In a toy's slip clutch, a spring presses this disc on to an ABS hub. The disc turns with the spindle; the hub slips when a paw holds the mouse. Datum: the hub's upper face and the spindle's axis.

- The spindle has two flats. At the datum it is 11.89 mm across and 10.49 mm over the flats; 10 mm higher, 11.68 and 10.28 mm.
- A fixed washer has its underside at 10 mm.
- The spring is 18 mm outside and 15.4 mm inside. It gives 11 N when 8 mm long, against the washer, and needs guiding.
- Parts of the hub stand up outside a 26 mm circle.

This face should slip at 0.015 to 0.04 N m, without grease. A push on the arm can lift the hub; let it rise about 0.8 mm, then stop it before the spring is crushed. Volume: 100,000 a year.

Slip must be smooth and repeatable when dry, so the disc is acetal, which slides well on ABS. It is moulded, with the keyed bore formed in the same shot.

The ring face runs from 16 to 24 mm diameter, with a relief 0.3 mm deep inside it. That puts the mean radius at 10 mm: with friction of 0.15 to 0.35, 11 N gives 0.017 to 0.039 N m. It also stays inside the 26 mm circle.

The flange is 2 mm thick, which leaves exactly 8 mm for the spring. Above it a sleeve, 15 mm across at its foot, guides the spring from inside. It is 7.2 mm long and so ends 0.8 mm below the washer. If the hub lifts, the sleeve meets the washer and takes the load instead of the spring.

The bore has two flats and narrows upward with the spindle, so the play is 0.1 mm a side all the way up.

The part in CadQuery (millimetres):

```python
"""Pressure disc."""

from math import radians, sqrt, tan
import cadquery as cq

DRAFT = 1
FINE_DRAFT = 0.6  # ribs, bores and tall thin walls
WALL = 2
SHOULDER_Z = 28.8
SPINDLE_D = 12
SPINDLE_FLATS = 10.6
DISC_D, DISC_T, DISC_HUB_D, DISC_HUB_H, DISC_RELIEF_D = 24, 2, 15, 1.2, 16
SPRING_L = 8
TAKE_UP = 0.8  # end float of the pressure disc
HUB_Z = SHOULDER_Z + DISC_HUB_H + DISC_T
SPRING_Z = HUB_Z + WALL + DISC_T
WASHER_Z = SPRING_Z + SPRING_L


def spindle_outline(z, margin=0):
    """The spindle's section at that height: it narrows by its draft."""
    margin -= (z - SHOULDER_Z) * tan(radians(FINE_DRAFT))
    r = SPINDLE_D / 2 + margin
    y = SPINDLE_FLATS / 2 + margin
    x = sqrt(r**2 - y**2)
    return (
        cq.Workplane("XY")
        .moveTo(-x, -y)
        .lineTo(x, -y)
        .threePointArc((r, 0), (x, y))
        .lineTo(-x, y)
        .threePointArc((-r, 0), (-x, -y))
        .close()
        .val()
    )


hub_h = SPRING_L - TAKE_UP
seat_z = WASHER_Z - TAKE_UP

disc = cq.Workplane("XY").circle(DISC_D / 2).extrude(DISC_T, taper=DRAFT)
relief = cq.Workplane("XY").circle(DISC_RELIEF_D / 2).extrude(0.3)
hub = cq.Workplane("XY", origin=(0, 0, DISC_T)).circle(DISC_HUB_D / 2).extrude(hub_h, taper=DRAFT)

sections = [
    spindle_outline(seat_z, play).moved(cq.Location((0, 0, z)))
    for z, play in ((0, 0.1 + (DISC_T + hub_h) * tan(radians(FINE_DRAFT))), (DISC_T + hub_h, 0.1))
]
bore = cq.Workplane(obj=cq.Solid.makeLoft(sections, True))

result = disc.cut(relief).union(hub).cut(bore)
```
